Fifty a year of this housing, please. It keeps a battery pack dry at 80 m (0.8 MPa from outside), and the crew should be able to see water in it before opening.

The pack is 72 mm in diameter and 152 mm long; padding and leads need 56 mm more. Outside, two saddles grip it at 84 mm.

A flange plugs each end. From the housing's end face, its spigot goes in 26 mm: 75 mm in diameter for the first 8 mm, then 73.8 mm. Two O-rings, 13 and 20 mm in, stand 74.8 mm wide when free and are meant for a 74 mm bore. Each flange is locked by a 2 mm nylon cord, pushed in from outside to lie half in the flange's groove, 5 mm from the end. A 3 mm screw tip, on a 39 mm radius, projects 2 mm past the end face and must stop the flange from turning.

To show water the housing must be clear, so I take cast acrylic tube and bore it right through to 74 mm. That gives a round, smooth face for the O-rings, which raw tube doesn't. Length: 152 + 56 + 2 × 26 = 260 mm.

The wall is 5 mm. Hoop stress at the bore is 2 × 0.8 × 42² / (42² − 37²) = 7.1 MPa, modest for acrylic. Buckling comes first: with a modulus of 3000 MPa and a mean radius of 39.5 mm, a long tube without end support would buckle at 3000 / 4 × (5 / 39.5)³ = 1.5 MPa, nearly twice the 0.8 MPa. The two spigots, 208 mm apart, raise that further.

The O-rings would be cut if they passed the cord's groove while squeezed. So each mouth is relieved to 75.2 mm for 8.5 mm, wider than the free rings, and a 2 mm ramp then squeezes them gently.

The cord's groove is 2.15 mm wide and reaches 77.35 mm. A 2.6 mm slot leads into it on a tangent, so the cord goes in straight. The slot cuts through the wall, but outside both seals. A notch 4.6 mm wide and 3 mm deep in each end face takes the screw tip and stops short of the groove.

CAD program (CadQuery, mm):

```python
"""Battery tube."""

import math
import cadquery as cq

LEAD_IN = 0.5
TUBE_D, BORE, LENGTH, ENTRY = 84, 74, 260, 270
MOUTH_RELIEF, MOUTH_DEPTH, MOUTH_RAMP = 1.2, 8.5, 2  # the O-rings pass groove and notch unsqueezed, and meet only the ramp
MOUTH_D = BORE + MOUTH_RELIEF
LOCK_GROOVE = 2.15
LOCK_AT = 5
ENTRY_SLOT = 2.6  # the cord's way in, on a tangent to its groove, ENTRY degrees from the key notch
KEY_NOTCH = (4.6, 3)  # on +x; takes the key screw's tip and ends short of the cord's groove


def groove(d0, d1, z, width):
    return cq.Workplane("XY", origin=(0, 0, z - width / 2)).circle(d1 / 2).circle(d0 / 2).extrude(width)


def polar(radius, degrees):
    return cq.Vector(radius * math.cos(math.radians(degrees)), radius * math.sin(math.radians(degrees)), 0)


def turned_tube():
    r, bore, mouth, end, land = TUBE_D / 2, BORE / 2, MOUTH_D / 2, LENGTH, MOUTH_DEPTH + MOUTH_RAMP
    points = [
        (r - LEAD_IN, 0),
        (r, LEAD_IN),
        (r, end - LEAD_IN),
        (r - LEAD_IN, end),
        (mouth + LEAD_IN, end),
        (mouth, end - LEAD_IN),
        (mouth, end - MOUTH_DEPTH),
        (bore, end - land),
        (bore, land),
        (mouth, MOUTH_DEPTH),
        (mouth, LEAD_IN),
        (mouth + LEAD_IN, 0),
    ]
    return cq.Workplane("XZ").polyline(points).close().revolve(360, (0, 0, 0), (0, 1, 0))


def key_notches():
    return (
        cq.Workplane("YZ", origin=(TUBE_D / 2, 0, 0))
        .pushPoints([(0, 0), (0, LENGTH)])
        .slot2D(2 * KEY_NOTCH[1], KEY_NOTCH[0], 90)
        .extrude(-TUBE_D / 4)
    )


def entry_run():
    """How far the locking cord runs on its tangent, from the groove to the tube's outside."""
    return math.sqrt((TUBE_D / 2) ** 2 - ((MOUTH_D - LOCK_GROOVE) / 2) ** 2)


def entry_slots():
    """The slots, from their flat floors, which run on from the floor of the flange's groove."""
    floor = cq.Plane(polar((MOUTH_D - LOCK_GROOVE) / 2, ENTRY), polar(1, ENTRY + 90), polar(1, ENTRY))
    return (
        cq.Workplane(floor)
        .pushPoints([(entry_run() / 2, z) for z in (LOCK_AT, LENGTH - LOCK_AT)])
        .slot2D(entry_run() + ENTRY_SLOT, ENTRY_SLOT)
        .extrude(TUBE_D / 4)
    )


def pressure_tube():
    part = turned_tube()
    for z in (LOCK_AT, LENGTH - LOCK_AT):
        part = part.cut(groove(BORE, MOUTH_D + LOCK_GROOVE, z, LOCK_GROOVE))
    return part.cut(key_notches()).cut(entry_slots())


result = pressure_tube()
```
